We need the horizontal members that join the two posts of a travelling portal's leg, 48 of them a year.

1. The posts stand 600 mm apart between centres. Each is 120 deep in that direction and 160 wide.
2. When the brakes stop the portal, each end of a member carries a bending moment of about 0.6 kN m in the vertical plane.
3. Ladder feet are screwed to the outer side with M8, at mid-height, 135 and 162 mm to each side of the member's middle.
4. A terminal box sits on top with two M5 screws: 147 mm from the middle and 8 outward of the centre line, and 223 from the middle and 38 outward. Both lie toward the right-hand end, seen from outside.
5. Any member may be fitted at any place, so all need these screw points. The screws must be fitted from outside alone.

The clear distance between the posts is 600 − 120 = 480 mm, so the member is a 480 mm length of hollow section with square saw cuts. I use S235, 120 × 100 × 8, with the 100 side upright. On the 160 mm post face the 120 width leaves 20 mm at each side. The post's rounded corner takes 12 of them, so the weld has 8 mm of flat, enough for a fillet of 4 mm throat.

Strength doesn't set the wall. The section modulus is about 90 cm³, so 0.6 kN m gives only 7 MPa. The screws set it: nobody can hold a nut inside, and 8 mm of wall gives an M8 thread six turns.

Four M8 and two M5 threads go through the wall at the given places. They also let the air out during welding, so no separate vent is drilled.

CAD program (build123d, mm):

```python
"""Leg tie."""

from collections import namedtuple
from functools import cache
from build123d import *

X = (1, 0, 0)
Y = (0, 1, 0)
Z = (0, 0, 1)
NY = (0, -1, 0)
DOWN = (Align.CENTER, Align.CENTER, Align.MAX)
BOTH = (-1, 1)
CUT = Mode.SUBTRACT
Tube = namedtuple("Tube", "w h wall")  # EN 10219, corner radius 2 x wall


def moved(spots, x, y):
    return [(u + x, v + y) for u, v in spots]


def seat(origin, z=Z, x=None):
    """The plane through origin that looks along z."""
    return Plane(origin, x_dir=x or (X if abs(z[0]) < 0.9 else Y), z_dir=z)


POST = Tube(160, 120, 6)
POST_Y = 300
TIE = Tube(120, 100, 8)
TIE_L = 2 * POST_Y - POST.h
TERMINAL_BOX_AT = (30, 185)
TERMINAL_BOX_SCREWS = [(-22, -38), (8, 38)]
LADDER_SCREW_YS = (135, 162)


def holes(face, spots, d, depth):
    with Locations(face), Locations(*spots):
        Cylinder(d / 2, depth, align=DOWN, mode=CUT)


def length_of(tube, length):
    """A hollow section along z, about its middle."""
    with BuildSketch() as section:
        RectangleRounded(tube.w, tube.h, 2 * tube.wall)
        RectangleRounded(tube.w - 2 * tube.wall, tube.h - 2 * tube.wall, tube.wall, mode=CUT)
    extrude(section.sketch, amount=length / 2, both=True)


def tie(tube, box_screws=()):
    with BuildPart() as piece:
        length_of(tube, TIE_L)
        holes(seat((tube.w / 2, 0, 0), X), [(0, s * y) for s in BOTH for y in LADDER_SCREW_YS], 8, tube.wall)
        if box_screws:
            holes(seat((0, -tube.h / 2, 0), NY), box_screws, 5, tube.wall)
    return piece.part


@cache
def make_leg_tie():
    """Lies along z, about its middle; its top is at -y and its outer side at +x. Every member has the holes of the terminal box."""
    return tie(TIE, moved(TERMINAL_BOX_SCREWS, *TERMINAL_BOX_AT))


result = make_leg_tie()
```
